- One-handed carrying handle for a round basket. It swings on two rivets and is laid aside for filling.
- Datum: the pivot axis, midway between the pivots. The table is 52 mm below it and the rim's top 6 mm above it.
- Each leg bears on a flat spacer, 12.5 mm across, whose face is 99 mm from the centre. The rivets are 3 mm thick with 8 mm heads.
- The basket's radius is up to 93 mm, and the handle must clear it through at least 90° each way.
- The underside at the top must be at least 126 mm above the datum, for the hand.
- Outer limits: 178 mm above the datum and 115 mm to each side.
- Lifting load: 60 N at the top, held by a hand about 80 mm wide.
- Indoors; 10,000 a year.

To carry 60 N on thin wood, the grain must follow the arch, so this is a maple strip, steam-bent. The section is 16 × 3.5 mm with edges rounded at 1 mm for the hand. Even if the legs get no sideways support, the crown sees 30 × (100.75 − 20) / 31.5 = 77 MPa, against about 100 MPa for straight-grained maple.

The centre line rises 147.5 mm, which leaves 146 mm under the crown and clears the basket when the handle is laid over. The bends have radii of 90 mm or more, over 25 thicknesses.

The legs lean in by 4° and then run straight from 11 mm above the pivots to the ends, so they lie flat on the spacers.

Each 3.2 mm hole is 14 mm from the end, over four hole diameters, against splitting. The holes are drilled while the strip is flat. The ends are rounded to the full width after bending.

CAD program (OpenSCAD, mm):

```openscad
// Handle.

$fn = 96;

FLOOR_D = 176;
NOTCH_DEPTH = 2.4;
UPRIGHT_T = 1.2;
RED_T = 0.6;
WALL_T = UPRIGHT_T + RED_T;
WALL_IN = FLOOR_D / 2 - NOTCH_DEPTH;
WALL_OUT = WALL_IN + WALL_T;
RIM_BAND_T = 2;
TRIM_T = RED_T;
RIM_OUT = WALL_OUT + RIM_BAND_T + TRIM_T;
PIVOT_HOLE = 3.2;  // turns freely on the 3 mm rivet
SPACER_L = 9;
HANDLE_W = 16;
HANDLE_T = 3.5;
HANDLE_EDGE_R = 1;
HANDLE_X = RIM_OUT + SPACER_L + HANDLE_T / 2;
HANDLE_RISE = 147.5;
HANDLE_TAIL = 14;
CROWN_R = 90;
CROWN_ANGLE = 25;
SHOULDER_R = 111;
TOE_R = 100;
TOE_ANGLE = 4;

ARC_STEP = 1.5;  // largest angle between sections along the bends
EDGE_STEP = 15;  // angle between points around the rounded edges
eps = 0.01;

function on_circle(center, r, angle) = center + r * [cos(angle), sin(angle)];

function flip(point) = [-point[0], point[1]];

// Points along an arc, each with the angle of its outward normal.
// A negative radius bends the arc the other way.
function arc(center, r, from, to, first = 0) =
    let (n = ceil(abs(to - from) / ARC_STEP))
    [
        for (i = [first : n])
            let (a = from + (to - from) * i / n)
            [on_circle(center, r, a), a]
    ];

// Centre line of the handle, lying flat, with its pivots on the X axis.
function handle_line() =
    let (
        crown_center = [0, HANDLE_RISE - CROWN_R],
        shoulder_center = on_circle(crown_center, CROWN_R - SHOULDER_R, 90 - CROWN_ANGLE),
        shoulder_end = on_circle(shoulder_center, SHOULDER_R, -TOE_ANGLE),

        lean = shoulder_end[0] - HANDLE_X - TOE_R * (1 - cos(TOE_ANGLE)),
        ankle_y = shoulder_end[1] - lean / tan(TOE_ANGLE) - TOE_R * sin(TOE_ANGLE),
        ankle_center = [HANDLE_X + TOE_R, ankle_y],

        half = concat(
            [[[HANDLE_X, -HANDLE_TAIL - eps], 0]],
            arc(ankle_center, -TOE_R, 0, -TOE_ANGLE),
            arc(shoulder_center, SHOULDER_R, -TOE_ANGLE, 90 - CROWN_ANGLE),
            arc(crown_center, CROWN_R, 90 - CROWN_ANGLE, 90, first = 1)
        )
    )
    concat(
        half,
        [for (i = [len(half) - 2 : -1 : 0]) [flip(half[i][0]), 180 - half[i][1]]]
    );

// rounded rectangle, thickness by width
section = [
    for (corner = [[1, 1, 0], [-1, 1, 90], [-1, -1, 180], [1, -1, 270]])
        for (a = [0 : EDGE_STEP : 90])
            on_circle(
                [corner[0] * (HANDLE_T / 2 - HANDLE_EDGE_R),
                 corner[1] * (HANDLE_W / 2 - HANDLE_EDGE_R)],
                HANDLE_EDGE_R, corner[2] + a)
];

module strip() {
    line = handle_line();
    n = len(section);
    last = len(line) - 1;

    polyhedron(
        points = [
            for (s = line) for (p = section)
                [s[0][0] + p[0] * cos(s[1]), s[0][1] + p[0] * sin(s[1]), p[1]]
        ],
        faces = concat(
            [[for (i = [n - 1 : -1 : 0]) i]],
            [
                for (k = [0 : last - 1]) for (i = [0 : n - 1])
                    let (
                        j = (i + 1) % n,
                        a = k * n + i,
                        b = k * n + j,
                        c = (k + 1) * n + j,
                        d = (k + 1) * n + i
                    )
                    each [[a, b, c], [a, c, d]]
            ],
            [[for (i = [0 : n - 1]) last * n + i]]
        ),
        convexity = 6
    );
}

// seen from the side: round ends and the pivot hole
module side() {
    end_y = HANDLE_W / 2 - HANDLE_TAIL;

    rotate([90, 0, 90])
        linear_extrude(4 * HANDLE_X, center = true, convexity = 4)
            difference() {
                union() {
                    translate([end_y, 0])
                        circle(d = HANDLE_W);
                    translate([end_y, -HANDLE_W / 2 - eps])
                        square([2 * HANDLE_RISE, HANDLE_W + 2 * eps]);
                }
                circle(d = PIVOT_HOLE);
            }
}

intersection() {
    strip();
    side();
}
```
